- Closes the plain end of a rail cart's welded frame and meets the track's buffers.
- Datum: cart's centre line, rail top.
- Deck above: 2,200 wide, underside at 490.
- Two box girders butt against the plate. Their walls lie between 791 and 1,040 either side of the centre line and reach down to 100.
- Two buffers, 100 mm across, strike at ±934, height 155. The laden cart, coasting at full speed, brings 550 J to each. A horizontal gusset inside each girder backs the plate there.
- Stay at least 85 above the rail top and within the deck's width.
- Near the end of its run the plate passes over a limit switch's striker, bolted to one rail. The striker lies 690 to 750 from the centre line, with its top at height 90; stay clear of it.
- Workshop use, with knocks from slung loads; 100 a year.

The buffers strike where the girders end, so the plate only has to spread their push into walls and gussets close behind it. 10 mm S235 is enough for that, laser-cut and welded on.

It runs from height 100, the girders' lower edge, up to the deck, and so passes 10 above the striker. At the top it takes the deck's full 2,200 and so closes the overhang beside the girders. Below height 240 the sides slope in to 2,080, where they meet the girders' outer faces and leave no loose corner to catch a sling.

Between the girders nothing bears on the lower part. A sloping cut-out, 1,185 wide below, 780 above and 145 high, takes out 11 kg. Its edge stays 291 mm from the buffers' nearest side, and the plate is still 245 deep in the middle.

The part in CadQuery (millimetres):

```python
"""End plate, drawn lying flat: y is the height above the rail top, x runs across the cart from its centre line, and z points out of the frame."""

import cadquery as cq

DECK_W = 2200
DECK_Z = 500
PLATE_T = 10
FRAME_Z = DECK_Z - PLATE_T
SKIRT_Z, CORNER_Z = 100, 240
SIDE_Y = 1040
END_CUT = (1185, 780, 145)  # width below, width above, rise


def cut_out(cut):
    """The corners of a sloping cut-out in a plate's lower edge."""
    below, above, rise = cut
    return [(-below / 2, SKIRT_Z), (-above / 2, SKIRT_Z + rise), (above / 2, SKIRT_Z + rise), (below / 2, SKIRT_Z)]


END_OUTLINE = [(SIDE_Y, SKIRT_Z), (DECK_W / 2, CORNER_Z), (DECK_W / 2, FRAME_Z), (-DECK_W / 2, FRAME_Z), (-DECK_W / 2, CORNER_Z), (-SIDE_Y, SKIRT_Z)]

result = cq.Workplane("XY").polyline(cut_out(END_CUT) + END_OUTLINE).close().extrude(PLATE_T)
```
